Reed switches outside a 63 mm cylinder sense a ring magnet, 60 mm outside, 44 mm inside and 5 mm thick, and this part carries that magnet ahead of the piston and also stops the outward stroke. Taking the rod's shoulder as datum (18.4 mm across, with a 13.96 mm seat behind it), the stop must lie level with the shoulder and meet a flat cover face that starts at 25 mm diameter and has air ducts opening from about 34 mm outward, while the piston's front face lies 7.5 mm behind. A nut clamps piston and holder with about 10 kN, the stop takes 3,117 N and knocks of 0.4 J, the magnet is brittle and must carry none of this, and 3,000 are wanted a year.

Steel would short-circuit the magnet's field, so the holder is aluminium 6061-T6, turned from bar in two chuckings.

A solid hub 7.5 mm long carries the clamping force from piston to rod shoulder. The magnet sits round it on a 43.8 mm diameter, bonded against a flange. Behind the flange the hub is 5.2 mm long and the magnet 5 mm, so 0.2 mm stays free and the piston never squeezes the magnet.

The stop is a boss 32 mm across that stands 0.5 mm ahead of the flange. It meets the cover on a ring from 25 to 31 mm, about 264 mm², so full push gives 12 MPa. Being part of the hub, it keeps the blow away from flange and magnet. The 0.5 mm step also lets air from the ducts spread across the piston when the return starts. The flange is 61 mm across, 1 mm clear of the bore all round, and 1.8 mm thick.

The model, in CadQuery:

```python
"""Magnet holder."""

import cadquery as cq

EDGE = 0.5
HOLDER_D = 61
HOLDER_T = 2.3
MAGNET_BORE = 44
MAGNET_T = 5
HOLDER_L = HOLDER_T + MAGNET_T + 0.2  # the nut clamps the hub; the magnet is bonded on it
STOP_D = 32
DISH = 0.5
PISTON_BORE = 14


def section(points):
    """The half section of a round piece, from points (along the axis, diameter)."""
    return cq.Workplane("XZ").polyline([(d / 2, a) for a, d in points]).close()


HOLDER_OUTSIDE = [(HOLDER_L, MAGNET_BORE - 1.2), (HOLDER_L - EDGE, MAGNET_BORE - 0.2), (HOLDER_T, MAGNET_BORE - 0.2), (HOLDER_T, HOLDER_D), (DISH, HOLDER_D)]
HOLDER_STOP = [(0, STOP_D - 2 * DISH), (DISH, STOP_D)]  # the solid hub meets the rod cover, not the flange or the magnet
HOLDER_BORE = [(HOLDER_L, PISTON_BORE), (EDGE, PISTON_BORE), (0, PISTON_BORE + 2 * EDGE)]

holder = section([*HOLDER_OUTSIDE, *HOLDER_STOP[::-1], *HOLDER_BORE[::-1]]).revolve(360, (0, 0, 0), (0, 1, 0))

result = holder
```
